A sealed laser source gives off 54 W through its flat top and must be cooled by two fans standing above it. Datum: middle of the top's front edge; x right, y back, z up, mm.

- Source top: 60 wide (x ±30), 150 long, with M3 threads 5.5 deep at (±15, 24.5) and (±15, 136.5). Thermal paste goes between.
- Fans: 60 square, 10 thick, centred at (0, 49.5) and (0, 111.5), screw holes on a 50 square. This part carries them; they blow upward.
- Side plates stand at x −34, back to y 53, and at x 30, back to y 145. Both start in front of the source and reach up to z 24.5.
- The housing's roof is at z 49. Air needs room between it and the fans.
- All screws go in from above.
- Air comes from the ends, and on the left also from behind y 53, and carries workshop dust.
- Quantity: 1,000 a year.

Fin surface is what carries 54 W away, so I skive thin fins out of solid 6063: no joint lies between fin and base, and no extrusion die is needed. There are 21 fins, 1 mm thick and 20 mm high, at 3.15 mm pitch. They fill the 64 mm between the side plates. The base is 7.5 mm thick.

Four milled cuts, 6 mm wide, cross the fins at the fans' screw rows. They let the fan screws reach threads in the base and give room for the 5.5 mm heads of the screws that hold the sink down. The 126 mm of fin length that remains gives 42 × 20 × 126 = 106,000 mm². At an assumed 25 W/m²K the fins run 54 / (25 × 0.106) = 20 K above the air, to be tested.

The sink is 27.5 mm high. With 10 mm fans on top, 11.5 mm stays free under the roof.

CAD program (build123d, mm):

```python
"""Heat sink. Skived; it lies on the source in thermal paste, flush on the right."""

from build123d import *

UP = (0, 0, 1)
DOWN = (0, 0, -1)
REAR = (0, 1, 0)
RIGHT = (1, 0, 0)
LOW = (Align.CENTER, Align.CENTER, Align.MIN)
HIGH = (Align.CENTER, Align.CENTER, Align.MAX)
SIDES = (1, -1)
CLEAR = {1.6: 1.8, 2: 2.4, 2.5: 2.9, 3: 3.4, 4: 4.5, 5: 5.5}  # ISO 273 medium
SOURCE_Y = 190
SOURCE_L = 150
SOURCE_W = 60
SINK_BASE, SINK_H, FIN_T, FIN_PITCH, FIN_N = 7.5, 27.5, 1, 3.15, 21
SINK_W = (FIN_N - 1) * FIN_PITCH + FIN_T  # fills the room between the side plates
SINK_LEFT = SOURCE_W / 2 - SINK_W
FAN_YS = (239.5, 301.5)
CROSS_CUT_W, SINK_SCREW_X = 6, 15  # the screws stand in cuts across the fins, under the fans' frames
FAN_P = 50  # pitch of the four screw holes


def place(point, way=UP, across=None):
    """A place whose z points along way."""
    return Plane(origin=point, x_dir=across or (REAR if abs(way[0]) == 1 else RIGHT), z_dir=way).location


def level(points, z, about=(0, 0)):
    return [(about[0] + x, about[1] + y, z) for x, y in points]


def drill(points, face, d, depth):
    """Holes at points on a face that looks along face."""
    with Locations(*[place(p, face) for p in points]):
        Cylinder(d / 2, depth, align=HIGH, mode=Mode.SUBTRACT)


CROSS_CUT_YS = sorted(y - SOURCE_Y + s * FAN_P / 2 for y in FAN_YS for s in SIDES)
FAN_SCREWS = [(s * FAN_P / 2, y) for y in CROSS_CUT_YS for s in SIDES]
SINK_SCREWS = [(s * SINK_SCREW_X, y) for y in (CROSS_CUT_YS[0], CROSS_CUT_YS[-1]) for s in SIDES]

middle = SINK_LEFT + SINK_W / 2
with BuildPart() as sink:
    with BuildSketch(Plane.XZ):
        with Locations((middle, 0)):
            Rectangle(SINK_W, SINK_BASE, align=(Align.CENTER, Align.MIN))
            with GridLocations(FIN_PITCH, 0, FIN_N, 1):
                Rectangle(FIN_T, SINK_H, align=(Align.CENTER, Align.MIN))
    extrude(amount=-SOURCE_L)
    with Locations(*[(middle, y, SINK_BASE) for y in CROSS_CUT_YS]):
        Box(SINK_W, CROSS_CUT_W, SINK_H, align=LOW, mode=Mode.SUBTRACT)
    drill(level(SINK_SCREWS, 0), DOWN, CLEAR[3], SINK_BASE)
    drill(level(FAN_SCREWS, 0), DOWN, 3, SINK_BASE)

result = sink.part
```
